Job: insulate the walls of a stator slot from the coils wound into it. The motor runs on 220 V, the winding is tested at 1.5 kV, and it gets hot enough to need class F.

The core is 90 mm long with twelve slots, 30 degrees apart. Measured from the motor's axis, a slot's flat floor is at 54.6 mm. Its side walls are the flanks of teeth 10.5 mm wide. Under the tooth tips the slot has shoulders, square to each tooth and 39.5 mm out, which run to a 3 mm wide mouth. The slot's corners have a 0.5 mm radius.

A needle lays the wire through the mouth, so the mouth must stay open. Later a closing strip slides in against the insulation under the tooth tips and needs at least 2.5 mm to lap. Wire leaving the slot must not find bare iron at the core's edge. Yearly need: 144,000.

The liner has to keep its shape while a needle works past it, so I make it from a stiff profile, 0.5 mm thick, drawn to the slot's section and cut to length. The material is polyester (PET) in an aramid-faced class F grade.

It follows the slot from one tooth tip round to the other. Its outer corners have a 0.9 mm radius against the slot's 0.5, so it lies flat on the walls and doesn't ride on the corners.

Under each tooth tip a lip runs 3.75 mm out from the tooth's flank. It ends level with the edge of the mouth: it covers the whole shoulder, leaves the needle its 3 mm, and gives the closing strip enough to lap.

The length is 95 mm. The liner stands 2.5 mm out of the core at each end, so the wire clears the iron's edge before it turns.

CAD program (build123d, mm):

```python
"""Slot liner."""

import math
from build123d import *

SLOTS = 12
LAMINATION_T, LAMINATIONS = 0.5, 180
STACK_L = LAMINATION_T * LAMINATIONS
TOOTH_W = 10.5
SHOE_AT = 39.5
SLOT_FLOOR = 54.6
LINER_T, LINER_PROUD, LINER_R, LINER_LIP = 0.5, 2.5, 0.4, 3.75


def tan(degrees):
    return math.tan(math.radians(degrees))


def turned(point, degrees):
    c, s = math.cos(math.radians(degrees)), math.sin(math.radians(degrees))
    return (point[0] * c - point[1] * s, point[0] * s + point[1] * c, *point[2:])


def figure(corners, plane=Plane.XY):
    """A sketch through corners (x, y), or (x, y, radius) where one is rounded."""
    with BuildSketch(plane) as sketch:
        Polygon(*[corner[:2] for corner in corners], align=None)
        for radius in {corner[2] for corner in corners if len(corner) > 2}:
            spots = [Vector(corner[:2]) for corner in corners if corner[2:] == (radius,)]
            fillet([v for v in sketch.vertices() if any((Vector(v) - spot).length < 1e-4 for spot in spots)], radius)
    return sketch.sketch


HALF_SLOT = 180 / SLOTS


def both_sides(side):
    """Corners beside the tooth on x, and their mirror images beside the next tooth."""
    return [*side, *[turned((x, -y, *rest), 2 * HALF_SLOT) for x, y, *rest in reversed(side)]]


def tooth_root(inset=0):
    """Where the tooth's flank meets the slot's floor, both inset."""
    y = TOOTH_W / 2 + inset
    return (SLOT_FLOOR - inset) / math.cos(math.radians(HALF_SLOT)) - y * tan(HALF_SLOT), y


def liner_corners(inset, radius):
    """The slot's wall, inset, from one lip round to the other."""
    shoe = SHOE_AT + inset
    return both_sides([(shoe, TOOTH_W / 2 + LINER_LIP), (shoe, TOOTH_W / 2 + inset, radius), (*tooth_root(inset), radius)])


with BuildPart() as liner:
    extrude(figure([*liner_corners(0, LINER_R + LINER_T), *reversed(liner_corners(LINER_T, LINER_R))]), STACK_L + 2 * LINER_PROUD, dir=(0, 0, 1))

result = liner.part
```
